A magnetic code ring, 34.5 × 21.5 × 1 mm, has to turn with a motor rotor at 3,030 rpm. Design its holder.

Zero is the rear face of a steel hub on the rotor. Into that hub run an M24 × 0.5 thread, 3.5 deep, and beyond it a Ø23.5 bore that ends at a shaft, 5.1 deep. The ring's reading face belongs 2.3 behind zero, but the stack scatters by ±0.3 and the gap to the sensor must come out at 0.4, so the holder needs a way to be set. A fixed plate with a Ø37.2 bore surrounds it from 0.5 ahead of zero to 1.0 behind. A Ø20 cable tube passes through the middle, turning slowly. The largest torque is 0.05 N·m, when the brake stops the rotor. It must come off from the rear for brake service. Volume: 1,500 yearly.

The ring must run true and sit at a set height, so the two jobs are split. A Ø23.48 pilot centres the holder in the hub's bore. An M24 × 0.5 thread pulls its shoulder against a shim, nominally 0.5 mm and chosen from 0.2 to 0.8. Thread locker is enough for 0.05 N·m.

The thinnest shim limits the nose's length. The pilot ends 5.1 mm ahead of the shoulder, so with the 0.2 shim it reaches 4.9 mm into the hub and stays 0.2 mm clear of the shaft. A nose of 5.3 mm would meet the shaft there, with nothing left for tolerances, and could bottom before the shoulder clamps the shim. With the 0.8 shim 0.5 mm of full pilot still sits in the bore.

It is turned from 6061-T6, which is not magnetic. Pilot, thread and shoulder come from one chucking. A relief of Ø23.3, 1.2 mm long, lets the thread run out before the shoulder.

The flange is Ø36.2, 0.5 mm clear of the plate around it. The ring is bonded in a recess 0.5 mm deep, so half its thickness stands proud of the rim. 0.8 mm of metal remains behind it. The 21 mm bore clears the tube by 0.5 mm. Two half-round notches in the rim take a key with two lugs. The bonded ring covers the innermost 0.3 mm of each notch, so the lugs must lie between Ø34.7 and Ø37, clear of ring and plate.

The part in CadQuery (millimetres):

```python
"""Rotor code hub.

The part's z = 0 is the rim's rear face, 1.8 behind the brief's zero with the 0.5 shim; z points ahead, into the steel hub.
Z_ sizes are heights above the whole actuator's rear face, where the brief's zero lies at 19.9.
"""

import cadquery as cq

BOND = 0.04
SEAT_PLAY = 0.02
SHAFT_BORE = 21
HUB_SEAT_D = 23.5
CODE_RING, CODE_HUB_D, CODE_HUB_T, CODE_RIM = (21.5, 34.5, 1), 36.2, 0.8, 0.5
Z_MOTOR_RING = 17.6
Z_MOTOR_HUB = Z_MOTOR_RING + CODE_RING[2]
Z_SHIM = Z_MOTOR_HUB + CODE_HUB_T
HUB_THREAD_D = 24
Z_HUB_THREAD = 22.9
Z_HUB_PILOT = 24.5  # 5.1 from the shoulder: 0.2 clear of the shaft with the 0.2 shim
SPANNER_R, SPANNER_D = 18.2, 2.5
RIM_CHAMFER, PILOT_CHAMFER, BORE_CHAMFER = 0.2, 0.3, 0.2

Z_ROTOR_HUB, HUB_RELIEF_D, Z_HUB_RELIEF = Z_MOTOR_HUB - CODE_RIM, HUB_THREAD_D - 0.7, Z_SHIM + 1.2
PILOT_D = HUB_SEAT_D - SEAT_PLAY

# Half section: diameter, height
ROTOR_CODE_HUB = [
    (CODE_RING[1] + BOND, Z_ROTOR_HUB),
    (CODE_HUB_D - 2 * RIM_CHAMFER, Z_ROTOR_HUB),
    (CODE_HUB_D, Z_ROTOR_HUB + RIM_CHAMFER),
    (CODE_HUB_D, Z_SHIM - RIM_CHAMFER),
    (CODE_HUB_D - 2 * RIM_CHAMFER, Z_SHIM),
    (HUB_RELIEF_D, Z_SHIM),
    (HUB_RELIEF_D, Z_HUB_RELIEF),
    (HUB_THREAD_D, Z_HUB_RELIEF),
    (HUB_THREAD_D, Z_HUB_THREAD - 0.3),
    (PILOT_D, Z_HUB_THREAD),
    (PILOT_D, Z_HUB_PILOT - PILOT_CHAMFER),
    (PILOT_D - 2 * PILOT_CHAMFER, Z_HUB_PILOT),
    (SHAFT_BORE + 2 * BORE_CHAMFER, Z_HUB_PILOT),
    (SHAFT_BORE, Z_HUB_PILOT - BORE_CHAMFER),
    (SHAFT_BORE, Z_MOTOR_HUB),
    (CODE_RING[1] + BOND, Z_MOTOR_HUB),
]

hub = (
    cq.Workplane("XZ")
    .polyline([(d / 2, z - Z_ROTOR_HUB) for d, z in ROTOR_CODE_HUB])
    .close()
    .revolve(360, (0, 0, 0), (0, 1, 0))
)

# for a key with two lugs
spanner_notches = (
    cq.Workplane("XY")
    .pushPoints([(SPANNER_R, 0), (-SPANNER_R, 0)])
    .circle(SPANNER_D / 2)
    .extrude(Z_SHIM - Z_ROTOR_HUB)
)

result = hub.cut(spanner_notches)
```
